The spindle of a drum stool lifts the seat by 180 mm as the player turns it, and carries 1,250 N with a bending moment of 144 N m. It runs in a 35 mm long nut with a 24 × 5 mm stub trapezoidal thread and a 21 mm bore, and is screwed in from above; at the lowest setting the seat's socket, bored 22.25 mm and 62 mm deep, rests its mouth on the nut's top and its floor on the spindle's end. Below the thread a guide bush, 50 mm long with a 20.2 mm bore, is held by a circlip for a 20 mm shaft and meets the nut's underside at full height; the spindle is greased, partly in view and handled, and 20,000 are needed a year.

Nut length plus travel fixes the distance from bush to socket: 35 + 180 = 215 mm. Of this, 207 mm is thread and 8 mm a 20.4 mm relief, where the threading tool runs out.

That relief is the weakest section under the full moment: 144,000/834 = 173 MPa. C45 steel yields above 300 and turns well from bright bar; thin chrome protects it.

- **Lower end:** a 20 mm journal, 55 mm long, passes the nut's 21 mm bore, so the spindle goes in from above and the bush is added afterwards. The 19 mm circlip groove begins 50.5 mm down and, 1.3 mm wide for a 1.2 mm clip, leaves the bush 0.6 mm of end play.
- **Upper end:** a 22.2 mm stem fills the socket's 62 mm depth. Its last 5 mm taper by 1.5 mm a side, to find the bore easily.

The model, in CadQuery:

```python
"""Spindle."""

import math
import cadquery as cq

PIVOT_Z = 271
HUB_BOTTOM = -16
HUB_TOP = 49
SOCKET_L = 30
SOCKET_TOP = HUB_BOTTOM + SOCKET_L
SPINDLE_D, PITCH, THREAD_DEPTH, THREAD_ANGLE = 24, 5, 1.75, 30  # stub trapezoidal thread DIN 380 Tr 24 x 5; cut, not rolled
SPINDLE_ROOT = 2
RISE, DROP = 160, 20
STEM_D = 22.2
LEAD_IN = 1.5
STEM_TAPER = 5
RELIEF_D, RELIEF_L = 20.4, 8
JOURNAL_D, JOURNAL_L, CLIP_AT, CLIP_GROOVE_D, CLIP_GROOVE_W = 20, 55, 50.5, 19, 1.3  # groove for DIN 471 20 x 1.2
SPINDLE_Z = PIVOT_Z + SOCKET_TOP - RISE  # the thread's lower end
BRACKET_Z = PIVOT_Z + HUB_TOP + DROP
THREAD_L = BRACKET_Z - RELIEF_L - SPINDLE_Z
SEAT_Z = 407.5
CLOTH_T = 0.5
ARM_T = 5
BRACKET_H = SEAT_Z - CLOTH_T - BRACKET_Z
STEM_L = BRACKET_H - ARM_T


def thread_grooves(floor_r, mouth_r, floor_w, start, turns):
    """Turns of a right-handed groove, which crosses +x at z = start."""
    mouth_w = floor_w + 2 * abs(mouth_r - floor_r) * math.tan(math.radians(THREAD_ANGLE / 2))
    turn = (
        cq.Workplane("XZ")
        .polyline([(floor_r, -floor_w / 2), (mouth_r, -mouth_w / 2), (mouth_r, mouth_w / 2), (floor_r, floor_w / 2)])
        .close()
        .sweep(cq.Wire.makeHelix(PITCH, PITCH, floor_r), isFrenet=True)
        .val()
    )
    return [turn.moved(cq.Location((0, 0, start + k * PITCH))) for k in range(turns)]


root = SPINDLE_D / 2 - THREAD_DEPTH
spindle = (
    cq.Workplane("XZ")
    .polyline([(0, 0), (SPINDLE_D / 2 - 1, 0), (SPINDLE_D / 2, 1), (SPINDLE_D / 2, THREAD_L), (0, THREAD_L)])
    .close()
    .revolve()
)
for groove in thread_grooves(root, SPINDLE_D / 2 + 0.3, SPINDLE_ROOT, -PITCH, round(THREAD_L / PITCH) + 3):
    spindle = spindle.cut(cq.Workplane(obj=groove), clean=False)

journal = (
    cq.Workplane("XY")
    .circle(JOURNAL_D / 2)
    .extrude(-JOURNAL_L)
    .faces("<Z")
    .edges()
    .chamfer(1)
)
clip_groove = (
    cq.Workplane("XY", origin=(0, 0, -CLIP_AT))
    .circle(JOURNAL_D)
    .circle(CLIP_GROOVE_D / 2)
    .extrude(-CLIP_GROOVE_W)
)

stem_z = THREAD_L + RELIEF_L
stem = (
    cq.Workplane("XZ")
    .polyline([
        (0, THREAD_L),
        (RELIEF_D / 2, THREAD_L),
        (RELIEF_D / 2, stem_z),
        (STEM_D / 2, stem_z),
        (STEM_D / 2, stem_z + STEM_L - STEM_TAPER),
        (STEM_D / 2 - LEAD_IN, stem_z + STEM_L),
        (0, stem_z + STEM_L),
    ])
    .close()
    .revolve()
)

result = spindle.union(journal.cut(clip_groove)).union(stem)
```
